One part carries every unit of a wafer conveyor section and joins it to the host. In mm from its middle: x downstream, y rearward, heights from the host's face.
- Host: M6 threads at x 60, 160, 206, y ±86; M6 screws from below at x -184.5, -94.5, y ±106.
- Linear stage, 292 x 100, at height 10: M4 screws at x ±24, ±72, ±120, y ±45; 4 mm dowels at (±100, -35).
- Drive bracket, 40 x 64, at x -191.5, height 9: M5 threads ±10.5, ±22 from its middle. It slides 4 outward, 2 inward, guided along x.
- Idler post, 25 square, at x 194.5, height 9: M5 threads ±6 along x.
- Cable fixings: M3 screws at (49.5, -90.5), (49.5, -80.5), (80, -86).
- 120 a year, for a dry room; at most 500 x 270 and 3.8 kg.

The mass limit picks the material. About 98,500 mm² of plate, 10 mm thick, weighs some 2.6 kg in aluminium and 7.6 kg in steel. It is milled from 6061-T6 and anodised.

The two uprights stand in pockets 1 mm deep. Each bears on its pocket's front wall, so the drive bracket stays square to the belts while it slides. Reliefs of 7 mm in the closed corners let its square sole come within 1 mm of the end wall.

Both uprights are screwed from below. The bracket has four slots, 5.5 mm wide with 6 mm of travel, and the post has two plain holes. All are recessed 5.3 mm, so the post's 5 mm screw heads stay inside the plate and it lies flat on the host. That leaves 3.7 mm under the heads. The bracket's slots also take 1 mm washers, so its screws need button heads, 2.75 mm high: a 5 mm head would stand out 0.7 mm.

The host's own bolts sink 6.5 mm into the top. The stage's dowels are pressed into reamed holes. Six further M6 threads, one of them in a rear tab, complete the plate.

The part in FreeCAD (millimetres):

```python
"""Base plate."""

import math

import FreeCAD as App
import Part
from FreeCAD import Vector

SIDES = (-1, 1)
CLEARANCE = {1.6: 1.8, 2: 2.4, 3: 3.4, 4: 4.5, 5: 5.5, 6: 6.6}
COUNTERBORE = {3: 6, 4: 8, 5: 10, 6: 11}
SLIP = 0.02
BROKEN_EDGE, LEAD_IN = 0.4, 0.4


def both(x, y):
    """A place and its mirror images about both centre lines."""
    return sorted({(i * x, j * y) for i in SIDES for j in SIDES})


def row(count, pitch):
    """Evenly spaced places about zero."""
    return [(i - (count - 1) / 2) * pitch for i in range(count)]


BASE_L, BASE_W, BASE_T = 432, 232, 10
NECK_X, NECK_W = 135, 202
TAB_X, TAB_Y = 65, 126
BASE_NOOK, BASE_CORNER = 5, -1.5
BASE_PLAN = [(-BASE_L / 2, -BASE_W / 2, BASE_CORNER), (NECK_X, -BASE_W / 2, BASE_CORNER), (NECK_X, -NECK_W / 2, BASE_NOOK),
             (BASE_L / 2, -NECK_W / 2, BASE_CORNER), (BASE_L / 2, NECK_W / 2, BASE_CORNER), (NECK_X, NECK_W / 2, BASE_NOOK),
             (NECK_X, TAB_Y, BASE_CORNER), (TAB_X, TAB_Y, BASE_CORNER), (TAB_X, BASE_W / 2, BASE_NOOK), (-BASE_L / 2, BASE_W / 2, BASE_CORNER)]
HOST_BOLTS, HOST_SINK = [(x, s * 86) for x in (60, 160, 206) for s in SIDES], 6.5  # M6 socket screws of the host
HOST_TAPS = [*[(x, s * 106) for x in (-184.5, -94.5) for s in SIDES], (25.5, -106), (100, 116), *both(35, 63)]
SEAT_Z, SEAT_RELIEF = BASE_T - 1, 7  # floor and corner reliefs of the pockets that guide the two uprights
UNDER_SEAT = 5.3  # heads of the screws from below
TENSION_TRAVEL, TENSION_INWARD, WASHER_SLOT = 6, 2, 11  # the drive bracket is set to the belts' length at the works
TIE_MOUNT = (80, -86)  # for the installer, who ties the uncoiled lines down once the host's bolt beside it is in
BED_SCREWS = [(x, s * 45) for x in row(6, 48) for s in SIDES]
RAIL_Y = 35
DOWEL_D = 4
BED_DOWELS = [(s * 100, -RAIL_Y) for s in SIDES]
BRACKET_X = -191.5
BRACKET_L = 40
BRACKET_W = 64
BRACKET_SCREWS = both(10.5, 22)
BRACKET_SLOTS = [(BRACKET_X + TENSION_INWARD - TENSION_TRAVEL / 2 + u, v) for u, v in BRACKET_SCREWS]  # in the base
POST_X = 194.5
POST_SIDE = 25
POST_SCREWS = both(6, 0)
BRACKET_SEAT = (-BASE_L / 2, BRACKET_X + BRACKET_L / 2 + TENSION_TRAVEL / 2, -BRACKET_W / 2, 38)
POST_SEAT = (BASE_L / 2, 179, -POST_SIDE / 2, 17)
CHAIN_X = 32
CHAIN_Y = -85.5
CHAIN_END_SCREWS = [(17.5, s * 5) for s in SIDES]
ANCHOR_SCREWS = [(CHAIN_X + u, CHAIN_Y + v) for u, v in CHAIN_END_SCREWS]


def line(a, b):
    return Part.LineSegment(a, b).toShape()


def arc(a, middle, b):
    return Part.Arc(a, middle, b).toShape()


def prism(edges, height):
    return Part.Face(Part.Wire(edges)).extrude(Vector(0, 0, height))


def bores(places, d, bottom=0, top=BASE_T):
    return [Part.makeCylinder(d / 2, top - bottom, Vector(x, y, bottom)) for x, y in places]


def lead_ins(places, d):
    r = d / 2 + LEAD_IN
    return [Part.makeCone(0, r, r, Vector(x, y, BASE_T - r)) for x, y in places]


def slot(x, y, travel, width, depth):
    """A slot along x, up from the underside."""
    u, r = travel / 2, width / 2
    a, b = Vector(x - u, y - r, 0), Vector(x + u, y - r, 0)
    c, d = Vector(x + u, y + r, 0), Vector(x - u, y + r, 0)
    return prism([line(a, b), arc(b, Vector(x + u + r, y, 0), c),
                  line(c, d), arc(d, Vector(x - u - r, y, 0), a)], depth)


def seat(start, end, front, back):
    """A pocket in the top, open at its start, with round reliefs in the corners at its end."""
    r = SEAT_RELIEF / 2
    tip = end + math.copysign(r, end - start)
    a, b = Vector(start, front, SEAT_Z), Vector(end, front, SEAT_Z)
    c, d = Vector(end, front + 2 * r, SEAT_Z), Vector(end, back - 2 * r, SEAT_Z)
    e, f = Vector(end, back, SEAT_Z), Vector(start, back, SEAT_Z)
    return prism([line(a, b), arc(b, Vector(tip, front + r, SEAT_Z), c), line(c, d),
                  arc(d, Vector(tip, back - r, SEAT_Z), e), line(e, f), line(f, a)], BASE_T - SEAT_Z)


def outline(*corners):
    """The edges of a closed outline with square corners, with the radii and chamfers of its corners."""
    points = [Vector(x, y, 0) for x, y, size in corners]
    turns = []
    for i, (x, y, size) in enumerate(corners):
        p = points[i]
        back = (points[i - 1] - p).normalize()
        ahead = (points[(i + 1) % len(points)] - p).normalize()
        middle = p + (back + ahead) * (abs(size) * (1 - math.sqrt(0.5)))
        turns.append((p + back * abs(size), middle, p + ahead * abs(size), size))
    edges = []
    for i, (a, middle, b, size) in enumerate(turns):
        edges.append(arc(a, middle, b) if size > 0 else line(a, b))
        edges.append(line(b, turns[(i + 1) % len(turns)][0]))
    return edges


def top_edges(part):
    return [e for e in part.Edges if e.CenterOfMass.z > BASE_T - 0.01]


part = prism(outline(*BASE_PLAN), BASE_T)
part = part.makeChamfer(BROKEN_EDGE, top_edges(part))

cuts = [seat(*BRACKET_SEAT), seat(*POST_SEAT)]
for width, depth in ((CLEARANCE[5], BASE_T), (WASHER_SLOT, UNDER_SEAT)):  # tension slots
    cuts += [slot(x, y, TENSION_TRAVEL, width, depth) for x, y in BRACKET_SLOTS]
post_places = [(POST_X + u, v) for u, v in POST_SCREWS]
cuts += bores(post_places, CLEARANCE[5])
cuts += bores(post_places, COUNTERBORE[5], top=UNDER_SEAT)
cuts += bores(HOST_BOLTS, CLEARANCE[6])
cuts += bores(HOST_BOLTS, COUNTERBORE[6], bottom=BASE_T - HOST_SINK)
for size, places in ((6, HOST_TAPS), (4, BED_SCREWS), (3, [*ANCHOR_SCREWS, TIE_MOUNT])):
    cuts += bores(places, size)  # tapped through
cuts += lead_ins(HOST_TAPS, 6)
cuts += bores(BED_DOWELS, DOWEL_D - SLIP)
cuts += lead_ins(BED_DOWELS, DOWEL_D)

result = part.cut(cuts).removeSplitter()
Part.show(result)
```
